Design the front wall of a welded tank for dilute sulphuric acid, density up to 1.2, at 15 to 50 °C. The datum is the tank's inside floor. The floor plate is 762 mm wide, and its underside is 25.4 mm below the datum. The two side walls have inner faces 762 mm apart and outer faces 812.8 mm apart; their front edges are flush with the floor plate's. The tank stands on supports at that underside's level and slides on them as it warms. All three are polypropylene. A fixed deck lies 762 mm above the datum. It gives the wall no support, and the wall must never touch it, even warm. The tank may be filled to the brim for long periods. Keep stress at the welds to 3.5 MPa. We make 20 tanks a year.

Acid and three polypropylene neighbours settle the material: polypropylene, welded.

Warming by 35 °C lengthens a wall of this height by about 4 mm, so I stop it 6 mm short of the deck, at 756 mm. Brim-full, the pressure at the floor is then 8.9 kPa. I check a horizontal strip two thirds of the way down, built in at the side walls: 0.00593 × 762² / 12 = 287 N·mm per mm. A 25.4 mm plate sees 2.7 MPa. At 19 mm it would be 4.8, over the limit, so 25.4 mm stands without any rib or rim band to trap acid.

The plate is 812.8 mm wide and 781.4 mm high. It covers the ends of both sides and the edge of the floor, so each seam has an open corner inside and a straight edge outside. A router cuts it as a plain rectangle. The 2.7 MPa counts on welds through the full 25.4 mm, so the ends of the sides and the edge of the floor must be bevelled for them. Plane the bead under the floor flush: warm, the wall has only about 2 mm left below the deck, and a proud bead would lift the tank on its supports.

The part in FreeCAD (millimetres):

```python
"""Tank front, lying on its inner face: y runs up from the floor plate's underside, 25.4 mm below the brief's datum, and z runs outward."""

import FreeCAD as App
import Part
from FreeCAD import Vector

TANK = 762
TANK_WALL = 25.4
RIM_GAP = 6  # the wall ends clear of the deck: room to grow when warm
TANK_H = TANK - RIM_GAP
width = TANK + 2 * TANK_WALL
height = TANK_H + TANK_WALL
thickness = TANK_WALL

result = Part.makeBox(width, height, thickness, Vector(-width / 2, 0, 0))
Part.show(result)
```
